A rover's two suspension levers swing on one steel pin behind its rear cross beam. This piece holds that pin in the beam.

- Beam: welded aluminium box, 90 mm deep front to back, 190 high, walls 6 mm. The pin's axis runs front to back, 100 mm above the beam's underside.
- Pin: shank 24.7 mm diameter and 99 mm long. Its 34.9 mm shoulder must seat 3 mm behind the beam's rear face.
- At the shank's front end an M12 bolt pulls on a washer of 44 mm diameter. The washer must clamp this piece, not the shank.
- Behind the seat, a lever's bronze bush of 48 mm outside diameter turns on the pin and against this piece's end face.
- Load: up to 8 kN vertically, centred 50 mm behind the pin's seat, with a sideways couple of 400 N m.
- The pin must come out for service. Outdoor use, with dust and rain.
- Three a year.

The load hangs behind the beam, so one 6 mm wall alone would bend. The boss therefore passes through both walls and is welded to each. The rear weld then takes about 14 kN, or 90 N for each millimetre round a 50 mm boss.

It is 6061-T6, to weld to the aluminium beam, and is turned from bar: a plain sleeve needs nothing else before it is welded in.

- Length 100 mm: 1 mm more than the shank, so the washer clamps the boss. With the seat 3 mm behind the beam, 7 mm stands out in front, and both ends have an edge to weld.
- Bore 24.73 mm: 0.03 mm over the shank. With 0.3 mm the pin would still enter if the weld pulled the bore slightly, but this is too loose for the load. A stainless M12 bolt clamps with about 25 kN, which holds some 4 kN by friction at the seat, against 8 kN: the pin would shift in the bore and wear it. So the boss is turned with a 24 mm bore, which is bored out to size after welding, square to the rear end face so that the pin's shoulder seats all round. It is kept free of paint, and the pin goes in greased.
- Outside 50 mm: this leaves a 12.6 mm wall and an end face wider than the pin's shoulder and the bush. The rear weld must stay below that face.
- The edges have a 0.5 mm lead-in.

CAD program (build123d, mm):

```python
"""The boss that holds the levers' pin. z runs rearward along the pin's axis, from the boss's front end."""

from build123d import *

BOSS_D = 50
BOSS_L = 100
BOSS_BORE = 24.73  # 0.03 over the pin's shank; turned to 24, and bored out once the boss is welded in


def turned(outside, inside=(), edge=0.5):
    """Revolves steps (diameter, z from, z to), listed upward, about z; outside corners get a lead-in of `edge`."""
    bore = inside or [(0, outside[0][1], outside[-1][2])]
    corners = [Vector(d / 2, 0, z) for d, *zs in outside for z in zs] + [Vector(d / 2, 0, z) for d, *zs in bore[::-1] for z in zs[::-1]]
    points = []
    for a, p, b in zip(corners[-1:] + corners[:-1], corners, corners[1:] + corners[:1]):
        size = min(edge, (a - p).length / 2.5, (b - p).length / 2.5)
        cut = p.X > 0 and size > 0.1 and (p - a).cross(b - p).Y < 0
        points += [p + (a - p).normalized() * size, p + (b - p).normalized() * size] if cut else [p]
    revolve(Face(Wire.make_polygon(points)), Axis.Z)


with BuildPart() as part:
    turned([(BOSS_D, 0, BOSS_L)], [(BOSS_BORE, 0, BOSS_L)])

result = part.part
```
